The can of our two-pole DC motor is too thin to carry the magnets' field, and this part has to help it. The datum is the motor axis, at the middle of the magnets' length. The can is 2 mm steel with a bore of 56.0 mm; its straight wall ends 32 mm from the datum on the nose side, where the corner starts. On the other side the wall is free for 40 mm.

Two magnets, 57 mm long and 120 degrees wide, sit opposite each other with their backs at a radius of 25.9 mm. Each pole sends out 0.72 mWb, and half of it returns round each side. Keep the can's wall near 1.4 T. The part is bonded to can and magnets with epoxy, so it must slide in without scraping the glue off. Yearly need: 50,000.

Half a pole's flux is 0.36 mWb. The can's wall alone, over 64 mm, would see 2.8 T. A second 2 mm of steel over the same 64 mm gives 256 mm² and 1.4 T. The gap between can and magnets takes just that thickness, with 0.05 mm for glue on each face. The length runs 32 mm each way from the middle, up to the can's corner.

A tube would need a close bore and outside, and would wipe off the glue. I wrap galvanised strip round a mandrel instead and leave the seam open by 4 degrees, nearly 2 mm. Pinched shut, the ring shrinks by about 0.6 mm across, slides in and springs back to within 0.05 mm of the wall.

An open seam would block the field if flux had to cross it. So it goes behind the middle of a magnet, where the flux parts to both sides and none crosses.

The model, in CadQuery:

```python
"""Flux ring. Rolled sleeve that shares the field's return with the can's wall; z = 0 is its middle. Its open seam, on +x, lies behind the middle of a magnet, where no flux crosses."""

import cadquery as cq

CAN_D = 60
CAN_WALL = 2
GLUE = 0.05
FLUX_RING_T, FLUX_RING_LENGTH, FLUX_RING_SEAM = 2, 64, 4  # it ends where the can's corner begins; the seam in degrees
FLUX_RING_R = CAN_D / 2 - CAN_WALL - GLUE

ring = (
    cq.Workplane("XZ")
    .moveTo(FLUX_RING_R - FLUX_RING_T / 2, 0)
    .rect(FLUX_RING_T, FLUX_RING_LENGTH)
    .revolve(360 - FLUX_RING_SEAM, (0, 0, 0), (0, 1, 0))
    .rotate((0, 0, 0), (0, 0, 1), FLUX_RING_SEAM / 2)
)

result = ring
```
